A drive's plug needs 59 N to mate, but a technician should push with no more than 25 N. Design the lever that closes this gap, locks the carrier and serves as its handle.

Positions are in mm from the carrier's centre (x) and closed front (z). It turns on a 3 mm pin at x 30.7, z 4.6, and swings out 45°. The bay's right wall lies at x 37.6 to 38.6. It has a lip from z 2.9 to 5.9, with a window behind. The lever must pull on the lip's back going in and push on its front coming out. Open, the end that pulls must pass the wall.

The channel it closes into is 12 wide, or 11.4 at the hinge. Its walls measure 15 over their outsides and end at z 2.6, but round the pin they stand out as ears of 3.4 mm radius. A spring 4.5 across and 5.4 long sits round the pin. A catch with its edge at x -18.9 and its rear face at z 1.8 holds the closed lever. Cooling air enters through the front. 200,000 a year.

Reaching from the pin almost to the catch gives the hand 45.7 mm against at most 8.5 mm at the lip: 59 x 8.5 / 45.7 = 11 N, which leaves the rest for friction.

Beyond the pin, two claws hook behind the lip and a heel stands in front of it, with a gap of 5.5 mm for the 3 mm lip. Opened 45°, the claws swing inside the wall. They reach x 39.2 and the swung heel 38.9, so in the widest case they hold by only 0.6 mm and 0.3 mm at best. When the heel first meets the lip, at about 21°, it reaches x 38.7 and holds by just 0.1 mm, with the plug still fully mated. The lever's play on its pin, 0.1 mm to each side, can take that up, so in the widest case the heel as drawn fails to push the carrier out. It must become 0.6 mm longer, to x 38.1 when closed (HEEL_X): it then meets the lip at about 18°, reaches x 39.2 there and holds by 0.6 mm, like the claws. Both holds need testing.

Polycarbonate is chosen for strength. The cheeks are 2.4 mm thick at the pin, with the spring between them, and the throat between claws and heel is rounded. By estimate it sees 25 of 62 MPa at the plug's force.

At the free end, ramped teeth push the catch aside and reach 0.8 mm over it. Windows through the face let air in. The mould needs two slides for claws and pin holes; its halves form the teeth, which stand clear of the face.

CAD program (CadQuery, mm):

```python
"""Lever. The claws draw the carrier into the server's own bay, and the heel levers it out."""

from math import cos, radians, sin, tan
import cadquery as cq

DRIVE_H = 15
HALF = DRIVE_H / 2
FRAME_Z = 13.6
PIVOT = (30.7, 4.6)
EAR_R = 3.4
EAR_PLAY = 0.3
HEEL_ANGLE = -28
BEZEL_H = 10.6
PIVOT_D = 3
PIN_PLAY = 0.2
CHEEK_IN, CHEEK_OUT, CHEEK_DRAFT, LEVER_T, LEVER_TIP, WAIST_Z = 4.3, 5.7, 0.7, 2.2, -17.7, 0.5
HUB_IN, HUB_OUT, HUB_X = 2.9, 5.4, (23.4, 25)  # the cheeks thicken toward the hinge
INLETS, INLET_X, INLET_RIB, HUB_INLET = 3, (-14.6, HUB_X[0]), 1.2, (26, 31.8)  # air windows: their number, their run in x, the rib between them, and the run of the one at the hinge
WAIST_X, GRIP_X, HEEL_X = (-8.8, 23), -15, 37.5
LEVER_BACK, TOOTH_TOP, HEEL_T = 8.6, 3.9, 3.2
CLAW = [(35.7, 5.8, 2.5), (39.6, 6.1, 0.7), (37.6, 10.1, 1), (36.3, 10.8, 1), (29.5, LEVER_BACK, 3)]  # x, z, radius
THROAT, THROAT_R = 4.5, 1.2  # where the claws' throat meets the heel: how far from the pin, and its radius
BUTTON_BACK = 1.8
CATCH_X = -18.9
CATCH_Z = BUTTON_BACK
CATCH_BITE = 0.8


def polar(centre, radius, angle):
    return centre[0] + radius * cos(radians(angle)), centre[1] + radius * sin(radians(angle))


def outline(*points):
    """A polygon sketch; a third number rounds that corner."""
    corners = [p[:2] for p in points]
    shape = cq.Sketch().polygon([*corners, corners[0]])
    for x, y, radius in (p for p in points if len(p) == 3):
        shape = shape.vertices(cq.selectors.NearestToPointSelector((x, y, 0))).fillet(radius).reset()
    return shape


def span(x0, x1, y0, y1, height):
    """A block between limits, standing on the front."""
    return cq.Workplane("XY", origin=((x0 + x1) / 2, (y0 + y1) / 2, 0)).rect(x1 - x0, y1 - y0).extrude(height)


def channel(floor, left, right, inside=CHEEK_IN):
    """The room between the lever's two cheeks."""
    half = inside + floor * tan(radians(CHEEK_DRAFT))
    spread = BEZEL_H * tan(radians(CHEEK_DRAFT))
    return (
        cq.Workplane("XY", origin=((left + right) / 2, 0, floor))
        .rect(right - left, 2 * half)
        .workplane(offset=BEZEL_H)
        .rect(right - left + 2 * spread, 2 * (half + spread))
        .loft(ruled=True)
        .edges("<Z")
        .fillet(0.5)
    )


tooth, waist = CATCH_X - CATCH_BITE, WAIST_X
front = [(LEVER_TIP, 0), (waist[0] - 2, 0), (waist[0], WAIST_Z), (waist[1], WAIST_Z), (waist[1] + 4, 0), (HEEL_X, 0), (HEEL_X - 0.1, 0.4), polar(PIVOT, 5.8, HEEL_ANGLE)]
ear = polar(PIVOT, EAR_R + EAR_PLAY, HEEL_ANGLE)
wing_side = (
    outline(*front, ear, (PIVOT[0], LEVER_T), (LEVER_TIP + 0.8, LEVER_T), (LEVER_TIP, 1.3))
    .push([PIVOT])
    .circle(EAR_R + EAR_PLAY, mode="s")
)
edge = [(LEVER_TIP, HALF - 0.6), (GRIP_X, HALF - 0.6), (GRIP_X, HALF - 0.2), (waist[0] - 2, HALF - 0.2), (waist[0], CHEEK_OUT),
        (waist[1], CHEEK_OUT), (waist[1] + 4, HALF - 0.2), (HEEL_X + 1, HALF - 0.2)]
wing_plan = cq.Workplane("XY").polyline([*edge, *[(x, -y) for x, y in reversed(edge)]]).close().extrude(BEZEL_H)
wings = cq.Workplane("XZ").placeSketch(wing_side).extrude(HALF, both=True).intersect(wing_plan)

back = [(sum(waist) / 2, LEVER_BACK, 10), (GRIP_X, TOOTH_TOP)]
hook = [(tooth + 1.1, TOOTH_TOP), (tooth, CATCH_Z + 0.5), (tooth, CATCH_Z + 0.05), (LEVER_TIP, CATCH_Z + 0.05)]  # with its lead-in
lever_side = (
    outline(*front, (*polar(PIVOT, THROAT, HEEL_ANGLE), THROAT_R), *CLAW, *back, *hook)
    .push([PIVOT])
    .circle((PIVOT_D + PIN_PLAY) / 2, mode="s")
)
hub_side = span(HUB_X[1], HEEL_X + 4, HUB_OUT, HALF, FRAME_Z)
lever = (
    cq.Workplane("XZ")
    .placeSketch(lever_side)
    .extrude(CHEEK_OUT, both=True)
    .cut(hub_side)
    .cut(hub_side.mirror("XZ"))
    .union(wings)
)

# open between the teeth, thicker at the heel
for floor, end, inside in ((WAIST_Z, LEVER_TIP, CHEEK_IN), (LEVER_T, HUB_X[0], CHEEK_IN), (LEVER_T, PIVOT[0] + 2.3, HUB_IN), (HEEL_T, HEEL_X + 4, HUB_IN)):
    lever = lever.cut(channel(floor, tooth - 1, end, inside))

# air windows
pitch = (INLET_X[1] - INLET_X[0] + INLET_RIB) / INLETS
windows = (
    cq.Workplane("XY", origin=(sum(INLET_X) / 2, 0, 0))
    .rarray(pitch, 1, INLETS, 1)
    .rect(pitch - INLET_RIB, 2 * CHEEK_IN)
    .extrude(LEVER_T + 0.6)
    .edges("|Z")
    .fillet(0.6)
)
hub_window = span(*HUB_INLET, -HUB_IN, HUB_IN, LEVER_T + 0.6).edges("|Z").fillet(0.6)
lever = lever.cut(windows).cut(hub_window)

# grip groove
lever = lever.cut(span(GRIP_X - 1, GRIP_X - 0.2, -HALF, HALF, 0.3))

result = lever
```
